- Joins a drone's starboard wing to the boom below it. x runs outboard from the rib's inboard face, y aft from the main joiner, z up from the chord plane.
- Wing here, at x 15: leading edge y −80, swept back 6°, trailing edge unswept, chord 254, 13 % thick, 3 % camber, 1 mm skins.
- Joiner sleeves, along x, ending at x 14.3: 27 at (y 0, z 7.7), 14 at (95, 5.7).
- Upright 12 mm bushes at x 15, y −25 and 112; their 18 mm flanges rest at z 17.7 and 8.7, each pressing with 1.2 kN.
- Socket 12 × 36 × 10, facing down at x 20, y 55, z −0.6; a 16 × 40 tower enters below it.
- Lead duct 36 × 12 from inboard at (55, 7.5); servo tube 6 leaves outboard at (78, 4.5).
- Spar 5 thick, edged with caps 3 high, crosses at y 27 and runs 1.8° aft on its way outboard; hinge-wire tube 3 at (125, 3.9).
- Foam is poured around it. 60 a year.

Bores arrive here from below, above and both sides, and the leads need a closed chamber between duct and socket. Cutting that from solid would take many set-ups, so I sinter it in PA12.

The block is 30 mm wide, which leaves about 6 mm beside each 18.2 mm flange recess. Under a flange lie 138 mm² of nylon, so 1.2 kN gives 9 MPa. The outline follows the skins with 0.2 to 0.3 mm for adhesive and ends at 86 % of the chord.

The duct enters 2 mm deep and the chamber begins behind it, so foam can't reach the contacts. The tower's pocket has 0.3 mm a side and guides the boom in. The sleeve bores are blind and stop the sleeves at their depth. The rib is notched for the spar from above, down to half the depth, and for the spar's lower cap from below. A window of 26 by 14 mm lightens the front, and a 3 mm vent lets air escape ahead of the foam.

CAD program (build123d, mm):

```python
"""Starboard boom rib. In the result x = 0 lies amid its width and x runs inboard, so the brief's x is 15 minus this one; make_port_boom_rib draws its twin with x outboard, so there it is 15 plus. y and z are the brief's."""

import math
from functools import cache
from build123d import *

ADD = Mode.ADD
CUT = Mode.SUBTRACT
SLOT_PLAY = 0.2
ROOT, CURL, ROOT_LEAD, CURL_LEAD, TRAIL = 110, 1140, -111, -3, 174
WING_THICK = 0.13
WING_CAMBER = 0.03
WING_EDGE = 1.4
RIB_SEAT, RIB_INSET = 1.17, 1.3  # from the outside to ribs and spars: where they seat, and where thickened epoxy fills the gap
BOOM_RIB = 30
SPAR, SPAR_CAP, SPAR_ROOT, SPAR_TIP = 5, 3, 18, 50  # thickness, height of the carbon caps, and y at the root and at the curl
MAIN_JOINER, REAR_JOINER, JOINER_LENGTH = (0, 7.7, 25, 21), (95, 5.7, 12, 10), 800  # y, z, outside, bore
SLEEVE_WALL, SLEEVE_END, BOND = 1, JOINER_LENGTH / 2 + 0.3, 0.1  # wing and fuselage sleeves are bonded on the same pair of mandrels, which sets their distance
PLUG = (12, 36, 10)
ROOT_PLUG = (55, 7.5)
SERVO_TUBE = (6, 5)
SERVO_TUBE_AT = (78, 4.5)
VENT_HOLE = 3
NOSE_VENT = (10, 1.5)
AILERON_IN = 660
AILERON_HINGE = (125, 3.9)
AILERON_HORN = 150
WIRE_GUIDE = (3, 2)
SERVO_COVER = (-52, 10, -34, 14)
BOOM_X = 401
FRONT_BOLT, REAR_BOLT = (-25, -6, 24.5, 40), (112, -6, 15.5, 30)  # y; z of the bush's lower end and of the head's seat, from the chord plane; length
LOCK_WASHER = (10.8, 5.4, 1.8)
BUSH = (12, 5.5)
BUSH_FLANGE, BUSH_NECK = (18, 2), 3  # the flange lies on the boom rib, under the skin; the neck over it reaches through
BOOM_PLUG, BOOM_PLUG_X, PLUG_TOWER = (55, -0.6), 5, (16, 40)  # y and z of the mating faces; set outboard, so that a boom fits its own wing only


def block(x0, x1, y0, y1, z0, z1, mode=ADD, at=Location()):
    """A box between the given faces, in the frame at."""
    with Locations(at * Pos((x0 + x1) / 2, (y0 + y1) / 2, (z0 + z1) / 2)):
        Box(abs(x1 - x0), abs(y1 - y0), abs(z1 - z0), mode=mode)


def rounds(places, d, z0, z1, mode=ADD):
    """A boss, or a hole, from z0 to z1 along the z of each place."""
    with Locations(*[(p if isinstance(p, Location) else Pos(*p)) * Pos(Z=(z0 + z1) / 2) for p in places]):
        Cylinder(d / 2, abs(z1 - z0), mode=mode)


def prism(face, start, end, mode=ADD, plane=Plane.XY):
    """A sketch, laid on the plane and extruded from start to end along its normal."""
    extrude(plane.offset(start) * face, end - start, dir=plane.z_dir, mode=mode)


def polygon(points, radius=0):
    with BuildSketch() as sketch:
        with BuildLine():
            Polyline(*points, close=True)
        make_face()
        if radius:
            fillet(sketch.vertices(), radius)
    return sketch.sketch


def oblong(x0, x1, y0, y1, radius=0):
    return polygon([(x0, y0), (x1, y0), (x1, y1), (x0, y1)], radius)


def centred(width, depth, radius=0, x=0, y=0):
    return oblong(x - width / 2, x + width / 2, y - depth / 2, y + depth / 2, radius)


def along_x(y, z, x=0):
    """A place whose z runs along +x."""
    return Pos(x, y, z) * Rot(Y=90)


def mirrored(part):
    with BuildPart() as twin:
        add(part.mirror(Plane.YZ))
    return twin.part


def spline(points):
    return Edge.make_spline(points, parameters=list(range(len(points))))


def ring(first, second):
    """Two curves that run the same way, closed by a line wherever their ends lie apart."""
    lines = [Edge.make_line(a, b) if (a - b).length > 1e-6 else None for a, b in ((first[-1], second[-1]), (second[0], first[0]))]
    return Wire([edge for edge in (spline(first), lines[0], spline(second[::-1]), lines[1]) if edge])


SLEEVES = [(y, z, outside + 2 * SLEEVE_WALL) for y, z, outside, _ in (MAIN_JOINER, REAR_JOINER)]


def foil_point(u, side, chord, thick, camber, edge):
    """At the share u of the chord, on the upper (1) or lower (-1) face of a NACA four-digit section with a blunt edge."""
    half = 5 * thick * (0.2969 * math.sqrt(u) - 0.126 * u - 0.3516 * u ** 2 + 0.2843 * u ** 3 - 0.1036 * u ** 4)
    mean = camber * ((0.8 * u - u * u) / 0.16 if u < 0.4 else (0.2 + 0.8 * u - u * u) / 0.36)
    return Vector(0, u * chord, chord * (mean + side * half) + side * edge * u)


def foil(x, lead, trail, side, thick, camber=0, edge=0.5, inset=0, start=0, end=1, rise=0):
    """One face of a section across x, from start to end of its chord, inset from the skin by a size or a function of the chord's share."""
    points, sizes = [], (side, trail - lead, thick, camber, edge)
    for k in range(15):
        u = (math.sqrt(start) + (math.sqrt(end) - math.sqrt(start)) * k / 14) ** 2
        way = (foil_point(u + 1e-5, *sizes) - foil_point(u, *sizes)).normalized() if u else Vector(0, 0, side)
        points.append(foil_point(u, *sizes) + Vector(0, way.Z, -way.Y) * (side * (inset(u) if callable(inset) else inset)) + Vector(x, lead, rise))
    return points


def rib_inset(u):
    """A rib seats in the leading edge."""
    return RIB_INSET - (RIB_INSET - RIB_SEAT) * math.exp(-(u / 0.1) ** 2)


def wing_lead(x):
    return ROOT_LEAD + (CURL_LEAD - ROOT_LEAD) * (x - ROOT) / (CURL - ROOT)


def wing_face(x, side, inset=0, start=0, end=1):
    return foil(x, wing_lead(x), TRAIL, side, WING_THICK, WING_CAMBER, WING_EDGE, inset, start, end)


def wing_height(x, y, side):
    chord = TRAIL - wing_lead(x)
    return foil_point((y - wing_lead(x)) / chord, side, chord, WING_THICK, WING_CAMBER, WING_EDGE).Z


def wing_ring(x, inset=0, start=0, end=1):
    return ring(*(wing_face(x, side, inset, start, end) for side in (1, -1)))


def wing_body(x0, x1, inset=0, start=0, end=1):
    return Solid.make_loft([wing_ring(x, inset, start, end) for x in (x0, x1)], ruled=True)


def spar_y(x):
    return SPAR_ROOT + (SPAR_TIP - SPAR_ROOT) * (x - ROOT) / (CURL - ROOT)


def spar_edge(x, y, thick, side, inset=RIB_INSET):
    """The height of a spar's upper (1) or lower (-1) edge."""
    return side * (min(side * wing_height(x, y + dy, side) for dy in (-thick / 2, thick / 2)) - inset)


def cap_notch(x):
    """How high a rib is notched for the lower cap."""
    return spar_edge(x, spar_y(x), SPAR, -1) + SPAR_CAP + SLOT_PLAY


def spar_middle(x):
    return (wing_height(x, spar_y(x), 1) + wing_height(x, spar_y(x), -1)) / 2


SPAR_ANGLE = math.degrees(math.atan2(SPAR_TIP - SPAR_ROOT, CURL - ROOT))
DUCT_ENDS, SERVO_TUBE_ENDS = (ROOT + PLUG[2], BOOM_X - BOOM_RIB / 2 + 2), (BOOM_X - 3, AILERON_IN + AILERON_HORN + SERVO_COVER[0] + 2)


def nose_vent(x):
    return wing_lead(x) + NOSE_VENT[0], NOSE_VENT[1]


def boom_rib_window(shrunk=0):
    return oblong(-64 + shrunk, -38 - shrunk, -2 + shrunk, 12 - shrunk, 5 - shrunk)


def flange_seat(bolt):
    """The height at which a bush's flange lies on the boom rib."""
    return bolt[2] - LOCK_WASHER[2] - BUSH_NECK - BUSH_FLANGE[1]


def duct_section(grown):
    return centred(PLUG[1] + 2 * grown, PLUG[0] + 2 * grown, 3 + grown, *ROOT_PLUG)


@cache
def make_port_boom_rib():
    """Takes the boom's two bushes and its socket; the sleeves end in it, and the lead duct and the servo's tube in a closed chamber over the socket"""
    half = BOOM_RIB / 2
    with BuildPart() as part:
        add(Pos(-BOOM_X, 0, 0) * wing_body(BOOM_X - half, BOOM_X + half, rib_inset, 0, 0.86))
        for y, z, d in SLEEVES:
            rounds([along_x(y, z)], d + 2 * BOND, -half - 1, SLEEVE_END - BOOM_X, CUT)
        for bolt in (FRONT_BOLT, REAR_BOLT):
            rounds([(0, bolt[0])], BUSH[0] + 2 * BOND, -20, 40, CUT)
            rounds([(0, bolt[0])], BUSH_FLANGE[0] + 2 * BOND, flange_seat(bolt), 40, CUT)
        for z0, z1 in ((spar_middle(BOOM_X), 40), (-40, cap_notch(BOOM_X))):
            block(-20, 20, -SPAR / 2 - BOND, SPAR / 2 + BOND, z0, z1, CUT, Pos(0, spar_y(BOOM_X), 0) * Rot(Z=SPAR_ANGLE))
        rounds([along_x(*AILERON_HINGE)], WIRE_GUIDE[0] + 2 * BOND, -half - 1, half + 1, CUT)
        y, z = BOOM_PLUG
        prism(centred(PLUG_TOWER[0] + 0.6, PLUG_TOWER[1] + 0.6, 5, BOOM_PLUG_X, y), -20, z, CUT)
        prism(centred(PLUG[0] + 2 * BOND, PLUG[1] + 2 * BOND, 3, BOOM_PLUG_X, y), z, z + PLUG[2], CUT)
        wall, reach, floor = DUCT_ENDS[1] - BOOM_X, PLUG[1] / 2 - 2, SERVO_TUBE_AT[1] - SERVO_TUBE[0] / 2
        prism(duct_section(BOND), -half - 1, wall, CUT, Plane.YZ)
        block(wall, BOOM_PLUG_X + PLUG[0] / 2 - 1, y - reach, y + reach, floor, z + PLUG[2] + 7, CUT)
        block(wall, SERVO_TUBE_ENDS[0] - BOOM_X, y, SERVO_TUBE_AT[0] + SERVO_TUBE[1] / 2, floor, floor + SERVO_TUBE[0] - 0.5, CUT)
        rounds([along_x(*SERVO_TUBE_AT)], SERVO_TUBE[0] + 2 * BOND, SERVO_TUBE_ENDS[0] - BOOM_X, half + 1, CUT)
        prism(boom_rib_window(), -half - 1, half + 1, CUT, Plane.YZ)
        rounds([along_x(*nose_vent(BOOM_X))], VENT_HOLE, -half - 1, half + 1, CUT)
    return part.part


@cache
def make_starboard_boom_rib():
    return mirrored(make_port_boom_rib())


result = make_starboard_boom_rib()
```
